Half the backbone of a spacecraft tank rack is this member, which links a central flange to a hub. The datum is its end in the flange, which has an 89 mm socket 14 mm deep. The hub has an 89 mm bore, 82 mm long, whose end face meets the member at 384 mm. Through that face come eight M6 screws on a 77 mm circle, reaching 14.5 mm in, the first 22.5° from a 6 mm dowel on the same circle that reaches 12 mm in. The dowel must line up with another in the flange. Outside, threaded collars with 91 mm bores slide along; inside, a 63.5 mm pipe guide must pass. Ground tests bend it by up to 750 N·m. Four are needed a year.

The collars and the pipe guide leave a ring between 63.5 and 91 mm. A tube of 90 mm with a 12.5 mm wall fills most of it, in aluminium 6061-T6 for weight and welding.

Strength doesn't set the wall: 750 N·m over the turned end's 49,400 mm³ is only 15 MPa. The screws do. On the 77 mm circle, an M6 thread has about 3 mm of metal on either side, so the hub bolts straight into the wall and no end ring is needed.

Both ends are turned to 88.95 mm, for 15 mm at the flange and 83 mm at the hub, each 1 mm longer than its socket. The tube is welded to the flange first. Its end holes are drilled afterwards in a jig pinned to the flange's dowel hole, so welding can't turn the hub out of line. The threads are 17 mm deep and the dowel hole is 14 mm.

The part in CadQuery (millimetres):

```python
"""Spine tube. Its holes are drilled after welding, in line with the flange's dowel hole."""

import cadquery as cq

STAR_X = 423  # the hub's middle from the rack's middle
SPINE_D, SPINE_WALL = 90, 12.5
SPINE_BORE = SPINE_D - 2 * SPINE_WALL
SPINE_SEAT_D = 89  # turned on each end of the tube
HUB_HALF = 45
HUB_THREAD_L = 12
HUB_WEB = 25
SPINE_BOLTS, SPINE_CIRCLE, SPINE_THREAD = 8, 77, 17  # M6, through the web into the spine's wall
PIN_SLIP = 6.02
PIN_DEPTH = 14
PANEL_W = 80
BULKHEAD_X = PANEL_W / 2
BULKHEAD_T = 8
FACE_X = BULKHEAD_X + BULKHEAD_T
FLANGE_T = 16
FLANGE_NECK = 14
SPINE_FROM = FACE_X + FLANGE_T
SPINE_L = STAR_X + HUB_WEB - SPINE_FROM
PITCH = {3: 0.5, 4: 0.7, 5: 0.8, 6: 1, 16: 2}
CORE = {3: 2.5, 4: 3.3, 5: 4.2, 6: 5, 16: 14}
FIT = 0.05  # play of a pilot
HUB_END = -HUB_HALF - HUB_THREAD_L
SPINE_SEATS = (FLANGE_NECK + 1, SPINE_L + HUB_END - HUB_WEB - 1)  # where the first ends and the second begins
SPINE_CHAMFER = 1


def drilled_depth(size, thread):
    return thread + 3 * PITCH[size]


def blind_thread(size, thread):
    """A tapped hole from z = 0 down, with its deeper core hole."""
    core, depth = CORE[size] / 2, drilled_depth(size, thread)
    outline = [(0, 0), (size / 2, 0), (size / 2, -thread), (core, -thread), (core, -depth), (0, -depth - 0.6 * core)]
    return cq.Workplane("XZ").polyline(outline).close().revolve(360, (0, 0, 0), (0, 1, 0))


HUB_PIN = (SPINE_CIRCLE / 2, 0)

body = (
    cq.Workplane("XY")
    .workplane(offset=SPINE_SEATS[0])
    .circle(SPINE_D / 2)
    .extrude(SPINE_SEATS[1] - SPINE_SEATS[0])
)
bore = cq.Workplane("XY").circle(SPINE_BORE / 2).extrude(SPINE_L)

thread = blind_thread(6, SPINE_THREAD).val()
screws = (
    cq.Workplane("XY", origin=(0, 0, SPINE_L))
    .polarArray(SPINE_CIRCLE / 2, 180 / SPINE_BOLTS, 360, SPINE_BOLTS)
    .eachpoint(lambda loc: thread.moved(loc), useLocalCoordinates=True)
)
pin = cq.Workplane("XY", origin=(*HUB_PIN, SPINE_L)).circle(PIN_SLIP / 2).extrude(-PIN_DEPTH)

spine = (
    cq.Workplane("XY")
    .circle((SPINE_SEAT_D - FIT) / 2)
    .extrude(SPINE_L)
    .faces("<Z or >Z")
    .edges()
    .chamfer(SPINE_CHAMFER)
    .union(body)
    .cut(bore)
    .faces("<Z")
    .edges(cq.selectors.RadiusNthSelector(0))
    .chamfer(SPINE_CHAMFER)
    .cut(screws)
    .cut(pin)
)

result = spine
```
